The outer ring of a badge press's upper die holds a steel liner, 63 mm at the lower lip, tapering 0.6° a side and 14 mm high. Measure from that lip, die raised, angles with the ring in its crimp position.

It hangs on a plug whose 58 mm rim ends at z = 14, under a 51 mm neck with a 3 mm key at 0°, out to 28.5 mm radius. A plate, underside at z = 27, has 7.5 mm holes on a 30.5 mm radius at 75.2°, 195.2° and 315.2°. In the crimp position the plate must come down 8 mm onto the ring; turned back 14.4°, it must carry the ring along after under 1 mm.

The lower dies do the turning. Each arrives with a 5.4 mm peg at 180°, 41.5 mm out, reaching z = 21.5, and must leave the ring 7.2° to one side or the other. Their counterbore, 70.3 mm and 5.5 deep, may be 0.4 mm off line. A post leaves 50 mm radius. Loads stay under 200 N. 30,000 yearly.

Loads are light and the shape is busy, so this is an ABS moulding, with the steel liner pressed into a seat 0.08 mm under its size.

The body is 70.2 mm across and 19 mm high. Its lowest 4 mm is a cone starting at 68.8 mm, 1.5 mm under the counterbore, so it finds a die that stands 0.4 mm off line and can't stick in it. Above the liner a 5 mm flange with a 54 mm opening hangs on the plug's rim, clear of the neck. A notch in it lets the key turn 7.8° each way, 0.6° more than needed, so the table reaches its stop before the ring does. Its outer wall is straight, while the key's corners swing at 28.54 mm. With a KEY_PLAY of 0.4 mm the wall would pass 28.43 mm from the axis and foul them by up to 0.11 mm, so KEY_PLAY is 0.8 mm, which puts the wall at 28.83 mm and leaves 0.29 mm.

A finger 5 mm wide reaches out to 46.5 mm. Against the peg it settles at asin(5.2/41.5) = 7.2°. Three 5 mm pins stand 7.4 mm high, which leaves 0.6 mm under the plate, and their 0.8 mm chamfers lead them into the holes.

The model, in FreeCAD:

```python
"""Upper ring, lower lip at z = 0, drawn midway between its two positions: the crimp position is 7.2° further, counterclockwise from above."""

import FreeCAD as App
import Part
from FreeCAD import Vector
from math import asin, cos, degrees, radians, sin, tan

DRAFT = 0.6
CHAMFER = 0.4
PRESS_FIT = 0.08
PEG_X = 41.5
PEG_D = 5.4
KEY_W = 3
KEY_PLAY = 0.8  # the key's corners swing past the notch's straight outer wall
INSERT_D = 63
UPPER_D = 70.2
UPPER_H = 19
NOSE_D, NOSE_H = 68.8, 4  # a cone that finds the lower ring and cannot stick in it
LINER_H = 14
MODE_GAP = 8
PIN_GAP = 0.6
PIN_LEAD = 0.8
PIN_D = 5
PIN_CIRCLE = 30.5
PIN_ANGLES = (68, 188, 308)
FINGER_W, FINGER_H, FINGER_TIP = 5, 9, 46.5
SHIFT = degrees(asin((PEG_D + FINGER_W) / 2 / PEG_X))
OVERSHIFT = 0.6  # so that the table reaches its stop before the ring does
NECK_D, NECK_PLAY, NECK_KEY = 51, 3, 3  # the ring clears the neck and rides on the plug's short rim alone, so it cannot wedge

UP = Vector(0, 0, 1)


def lean(height):
    return height * tan(radians(DRAFT))


def polar(r, angle):
    return r * cos(radians(angle)), r * sin(radians(angle))


def stud(d, z0, z1, at=(0, 0)):
    """A drafted round boss or hole, d across at z0 and narrowing toward z1."""
    height = abs(z1 - z0)
    tip = d / 2 - lean(height)
    bottom, top = (d / 2, tip) if z0 < z1 else (tip, d / 2)
    return Part.makeCone(bottom, top, height, Vector(at[0], at[1], min(z0, z1)))


def rib(t, z0, z1, start, end):
    """A drafted rib along x from start to end, t thick at z0 and narrowing toward z1."""
    tip = t / 2 - lean(abs(z1 - z0))
    points = [(-t / 2, z0), (t / 2, z0), (tip, z1), (-tip, z1), (-t / 2, z0)]
    profile = Part.makePolygon([Vector(start, y, z) for y, z in points])
    return Part.Face(profile).extrude(Vector(end - start, 0, 0))


def rim(shape, z):
    """The edges of shape that lie at height z."""
    return [e for e in shape.Edges if all(abs(v.Z - z) < 1e-5 for v in e.Vertexes)]


inner, outer = NECK_D / 2, NECK_D / 2 + NECK_KEY + KEY_PLAY
turn = radians(SHIFT + OVERSHIFT)
notch = [
    Vector(r * cos(turn) - KEY_W / 2 * sin(turn), side * (r * sin(turn) + KEY_W / 2 * cos(turn)), LINER_H)
    for r, side in ((inner, -1), (outer, -1), (outer, 1), (inner, 1))
]

nose = Part.makeCone(NOSE_D / 2, UPPER_D / 2 - lean(UPPER_H - NOSE_H), NOSE_H)
ring = nose.fuse(stud(UPPER_D, UPPER_H, NOSE_H))
ring = ring.makeChamfer(CHAMFER, rim(ring, 0))
ring = ring.cut(stud(INSERT_D - PRESS_FIT, 0, LINER_H))
ring = ring.cut(stud(NECK_D + NECK_PLAY, UPPER_H, LINER_H))

# the plug's key ends the turn in this notch
depth = UPPER_H - LINER_H
rise = UP * depth
core = Part.Face(Part.makePolygon(notch + notch[:1])).extrude(rise)

# its three walls lean outward, with a cone around each outer corner
flare = []
for p, q in zip(notch, notch[1:]):
    out = (q - p).cross(UP).normalize() * lean(depth)
    wedge = Part.Face(Part.makePolygon([p, p + rise, p + rise + out, p]))
    flare.append(wedge.extrude(q - p))
sweep = 90 + degrees(turn)
for corner, start in ((notch[1], -sweep), (notch[2], 0)):
    cone = Part.makeCone(0, lean(depth), depth, corner, UP, sweep)
    cone.rotate(corner, UP, start)
    flare.append(cone)
ring = ring.cut(core.multiFuse(flare))

ring = ring.fuse(rib(FINGER_W, UPPER_H, UPPER_H - FINGER_H, -FINGER_TIP + FINGER_W / 2, -UPPER_D / 2 + 1))
ring = ring.fuse(stud(FINGER_W, UPPER_H, UPPER_H - FINGER_H, (-FINGER_TIP + FINGER_W / 2, 0)))
pin_top = UPPER_H + MODE_GAP - PIN_GAP
for a in PIN_ANGLES:
    ring = ring.fuse(stud(PIN_D, UPPER_H, pin_top, polar(PIN_CIRCLE, a)))
ring = ring.removeSplitter()
ring = ring.makeChamfer(PIN_LEAD, rim(ring, pin_top))

result = ring
Part.show(result)
```
